Two springs side by side press a loose steel core of 0.15 kg against its mating pole faces; each should give 10 to 20 N. One spring sits between a flat plastic wall and the core's flat back, 4.5 mm away when closed. From there the core can go 1 mm further out, where some push must remain, and 0.5 mm back. The pocket is 28.5 mm long and 18.8 mm wide. The transformer is opened only every few years, so cycles are few, but the force must last for decades indoors. 40,000 a year are needed.

With only 4.5 mm of height and a wide pocket, a bowed strip suits better than coil springs, which would need seats and stand nearly solid. I use 301 stainless, 0.2 mm thick and 17.5 mm wide, which keeps its force without plating.

The bow is 27.9 mm long. Its crown has a 6 mm radius and presses the core; the legs slope at 25° to two flat feet that slide on the plastic without digging in. The shape is drawn as fitted; the crown is formed 20° further.

Taken as a beam on a 22 mm span, it has about 10 N/mm. I estimate 15 N when closed, so 1 mm of travel still leaves some push. Pushed back 0.5 mm it gives about 20 N, and the bending stress is (20 x 22 / 4) / 0.117 = 940 MPa, which calls for fully hard strip. A progressive die cuts and bends it; the force is to be tested.

CAD program (FreeCAD, mm):

```python
"""Core spring. Bowed strip as fitted: feet on z = 0, crown at LEAF_H."""

import FreeCAD as App
import Part
from FreeCAD import Vector
from math import cos, radians, sin

LENGTH = 145
WALL = 2
CORE_Y1 = 138.5
LEAF_T = 0.2
LEAF_W = 17.5
LEAF_FOOT = 2.9
LEAF_ANGLE = 25
HEEL_R = 2
CROWN_R = 6
LEAF_H = LENGTH - WALL - CORE_Y1
LEAF_LEG = (LEAF_H - LEAF_T - (HEEL_R + CROWN_R + LEAF_T) * (1 - cos(radians(LEAF_ANGLE)))) / sin(radians(LEAF_ANGLE))

# Arc centres, as y and z
CROWN_Z = LEAF_H - LEAF_T - CROWN_R
HEEL_Y = (HEEL_R + CROWN_R + LEAF_T) * sin(radians(LEAF_ANGLE)) + LEAF_LEG * cos(radians(LEAF_ANGLE))
HEEL_Z = LEAF_T + HEEL_R
FOOT_Y = HEEL_Y + LEAF_FOOT


def strip_side(crown_r, heel_r):
    """Edges of one side of the strip, in order from the foot at -y to the foot at +y."""

    def crown_point(side, angle):
        a = radians(angle)
        return Vector(-LEAF_W / 2, side * crown_r * sin(a), CROWN_Z + crown_r * cos(a))

    def heel_point(side, angle):
        a = radians(angle)
        return Vector(-LEAF_W / 2, side * (HEEL_Y - heel_r * sin(a)), HEEL_Z - heel_r * cos(a))

    def half(side):
        leg = Part.LineSegment(crown_point(side, LEAF_ANGLE), heel_point(side, LEAF_ANGLE))
        heel = Part.Arc(heel_point(side, LEAF_ANGLE), heel_point(side, LEAF_ANGLE / 2), heel_point(side, 0))
        foot = Part.LineSegment(heel_point(side, 0), Vector(-LEAF_W / 2, side * FOOT_Y, HEEL_Z - heel_r))
        return [leg.toShape(), heel.toShape(), foot.toShape()]

    crown = Part.Arc(crown_point(-1, LEAF_ANGLE), crown_point(1, 0), crown_point(1, LEAF_ANGLE))
    return half(-1)[::-1] + [crown.toShape()] + half(1)


def strip_end(y):
    """Edge across the thickness at the tip of a foot."""
    return Part.LineSegment(Vector(-LEAF_W / 2, y, 0), Vector(-LEAF_W / 2, y, LEAF_T)).toShape()


top = strip_side(CROWN_R + LEAF_T, HEEL_R)
bottom = strip_side(CROWN_R, HEEL_R + LEAF_T)
profile = Part.Face(Part.Wire(top + [strip_end(FOOT_Y)] + bottom[::-1] + [strip_end(-FOOT_Y)]))
leaf = profile.extrude(Vector(LEAF_W, 0, 0))

result = leaf
Part.show(result)
```
